The rear housing of a drone's tilting camera head; it also holds the servo that tilts it.

- Datum, mm: tilt axis = x, y backward, z up, origin midway between the brackets.
- Fixed trunnions, 6 across, reach in along x from both sides. The brackets' inner faces are at x ±18.7.
- Servo: x −7 to 8.5, y ±4, z −11 to 3.6; its output lies on the tilt axis. It is keyed to the left trunnion and gives 20 mN m at most. It goes in from the front.
- Leads leave through the hollow right trunnion.
- Front cover: meets this part at y −8.2; its locating lip reaches inside to y −7.5, where its lower edge is at z −19.75; two ribs on it keep the servo from coming out forward; two 1.4 screws from the front at (x, z) = (−9.3, 3.9) and (7, −16).
- Swing: 10° up to 90° down at 60°/s.
- Room: roof 15 above the axis out to x ±15 and y 14, but only 7.9 above it farther back; ground 26.8 below, the drone's belly 26 behind.
- Outdoors, dry; 100,000 a year.

Since the servo's output is held still, its case turns the head, and this shell must grip that case. Two notched ribs cradle it, and short ribs at its ends take the side push from the brackets. All of them point forward, so the servo drops in from the open front and the mould draws the same way.

The shell is ABS with 1.2 mm walls, though the sloping underside thickens to 1.7 mm toward the back, light enough for a small servo. It ends 9.5 mm behind the axis and reaches 21.4 mm below it, which clears belly and ground through the whole swing.

Round collars, 16 mm across, carry the bearings. Their 6.2 mm bores run on the trunnions with a little play and flare at the mouth. They end at x ±18.4, so 0.3 mm remains to each bracket. A groove around each bore keeps the plastic thin there. The collars face sideways, and each needs a slide in the mould.

Two 3 mm bosses take the front cover's screws.

The underside rises behind the rim, and at y −7.5 a plain inside would run 0.2 mm into the cover's lip. So the inside is cut back there, from z −20 at the rim to z −19.9 at y −7.4, and its two corners alike; this leaves the lip at least 0.1 mm of air and the wall there 0.9 mm.

The model, in CadQuery:

```python
"""Camera shell."""

import math
import cadquery as cq

WALL = 1.2
THIN = 1.0
DRAFT = math.tan(math.radians(0.7))
SMALL_PILOT = 1.1
SMALL_BOSS = 3.0
PILOT_DEPTH = 4.8
CAMERA_FACE_Y, CAMERA_SEAM_Y, CAMERA_BACK_Y = -12.5, -8.2, 9.5
CAMERA_WAIST = [(12, -21.4, 3.6), (14.5, -9, 12), (14.7, 3.5, 6), (14.5, 10, 4.5)]
CAMERA_BACK = [(12.4, -12, 3.6), (14, -7, 12), (14.2, 2, 6), (14, 8.5, 4.5)]
COLLAR_D, COLLAR_X, TRUNNION_D = 16, 18.4, 6
SERVO_XS = (-7, 10)
SERVO_T = 8
SERVO_ZS = (-11, 3.6)
SERVO_NOSE = 1.5
CRADLE_Y, CRADLE_STOP_ZS = -2, (-4.2, -9)
CAMERA_SCREWS = [(-9.3, 3.9), (7, -16)]
CAMERA_SCREW_Y = -10.2


def camera_section(plan, y, inset=0.0):
    """A closed wire at y through corners (x, z, radius), given for +x, drawn in by inset."""
    corners = [*plan, *((-x, z, r) for x, z, r in reversed(plan))]
    spots, ends = [cq.Vector(x, z, 0) for x, z, _ in corners], []
    for k, corner in enumerate(corners):
        a = (spots[k] - spots[k - 1]).normalized()
        b = (spots[(k + 1) % len(spots)] - spots[k]).normalized()
        turn = math.atan2(a.cross(b).z, a.dot(b))
        inward = cq.Vector(-a.y - b.y, a.x + b.x, 0).normalized()
        tip = spots[k] + inward * (inset / math.cos(turn / 2))
        r = max(corner[2] - inset, 0.2)
        back = r * math.tan(turn / 2)
        ends.append((tip - a * back, tip + inward * (r / math.cos(turn / 2) - r), tip + b * back))
    wire = cq.Workplane("XZ", origin=(0, y, 0)).moveTo(ends[0][0].x, ends[0][0].y)
    for (_, middle, end), following in zip(ends, ends[1:] + ends[:1]):
        wire = wire.threePointArc((middle.x, middle.y), (end.x, end.y)).lineTo(following[0].x, following[0].y)
    return wire.close().val()


def camera_body(depth):
    back = CAMERA_BACK_Y - depth
    sections = [
        camera_section(CAMERA_WAIST, CAMERA_SEAM_Y - depth * 0.3, depth),
        camera_section(CAMERA_BACK, back - 1.2, depth * 1.1),
        camera_section(CAMERA_BACK, back, depth * 1.1 + 1),
    ]
    return cq.Workplane(obj=cq.Solid.makeLoft(sections, True))


def drafted(x0, x1, z0, z1, tip, root):
    """A block along y that has its size at the tip and grows toward its root."""
    grow = 2 * DRAFT * abs(root - tip)
    return (
        cq.Workplane("XZ", origin=((x0 + x1) / 2, tip, (z0 + z1) / 2))
        .rect(x1 - x0, z1 - z0)
        .workplane(offset=tip - root)
        .rect(x1 - x0 + grow, z1 - z0 + grow)
        .loft(ruled=True)
    )


def turned_pair(profile):
    """Bodies of revolution about x, on both sides, through (diameter, x) steps."""
    return (
        cq.Workplane("XY")
        .polyline([(x, d / 2) for d, x in profile])
        .close()
        .revolve(360, (0, 0, 0), (1, 0, 0))
        .mirror("YZ", union=True)
    )


# The servo's cradle: two notched walls, and ribs at its ends that take the push of the bracket
notch = drafted(-20, 20, SERVO_ZS[0] - 0.03, SERVO_ZS[1] + 0.03, SERVO_T / 2, CRADLE_Y - 1)
cradle = [
    drafted(x - WALL / 2, x + WALL / 2, -25, 15, CRADLE_Y, CAMERA_BACK_Y).cut(notch)
    for x in (SERVO_XS[0] + 3, SERVO_XS[1] - 3)
]
cradle += [
    drafted(-16, SERVO_XS[0] - 0.1, z - WALL / 2, z + WALL / 2, CRADLE_Y, CAMERA_BACK_Y)
    for z in CRADLE_STOP_ZS
]
cradle.append(
    drafted(
        SERVO_XS[1] - SERVO_NOSE + 0.2, 16,
        CRADLE_STOP_ZS[1] - WALL / 2, CRADLE_STOP_ZS[1] + WALL / 2,
        CRADLE_Y, CAMERA_BACK_Y,
    )
)
cavity = camera_body(WALL)
for part in cradle:
    cavity = cavity.cut(part)

# room for the front cover's lip over the rising underside
lip_room = cq.Workplane(
    obj=cq.Solid.makeLoft(
        [
            camera_section(CAMERA_WAIST, CAMERA_SEAM_Y - 0.8, WALL + 0.1),
            camera_section(CAMERA_WAIST, CAMERA_SEAM_Y + 0.8, WALL + 0.3),
        ],
        True,
    )
)

collars = turned_pair([(0, 13), (COLLAR_D, 13), (COLLAR_D - 0.15, COLLAR_X), (0, COLLAR_X)])
shell = camera_body(0).union(collars).cut(cavity).cut(lip_room)

# The front cover's screw bosses
boss_tip = CAMERA_SCREW_Y + THIN
boss_room = camera_body(WALL / 2).union(
    cq.Workplane("XY")
    .box(30, CAMERA_SEAM_Y + 1 - CAMERA_FACE_Y, 27, centered=False)
    .translate((-15, CAMERA_FACE_Y, -19))
)
for x, z in CAMERA_SCREWS:
    root_r = SMALL_BOSS / 2 + DRAFT * (CAMERA_BACK_Y - boss_tip)
    post = (
        cq.Workplane("XY", origin=(x, 0, z))
        .polyline([(0, boss_tip), (SMALL_BOSS / 2, boss_tip), (root_r, CAMERA_BACK_Y), (0, CAMERA_BACK_Y)])
        .close()
        .revolve(360, (0, 0, 0), (0, 1, 0))
    )
    shell = shell.union(post.intersect(boss_room))
pilots = (
    cq.Workplane("XZ", origin=(0, boss_tip, 0))
    .pushPoints(CAMERA_SCREWS)
    .circle(SMALL_PILOT / 2)
    .extrude(-PILOT_DEPTH)
)

# The collars' ring grooves and the trunnions' bores
grooves = turned_pair(
    [
        (TRUNNION_D + 2.3 + 2 * DRAFT * (COLLAR_X - 14.8), 14.8),
        (COLLAR_D - 2.3, 14.8),
        (COLLAR_D - 2.2, COLLAR_X),
        (TRUNNION_D + 2.3, COLLAR_X),
    ]
)
bores = turned_pair(
    [
        (0, 12),
        (TRUNNION_D + 0.2, 12),
        (TRUNNION_D + 0.35, COLLAR_X - 0.3),
        (TRUNNION_D + 0.9, COLLAR_X),
        (0, COLLAR_X),
    ]
)

result = shell.cut(pilots).cut(grooves).cut(bores)
```
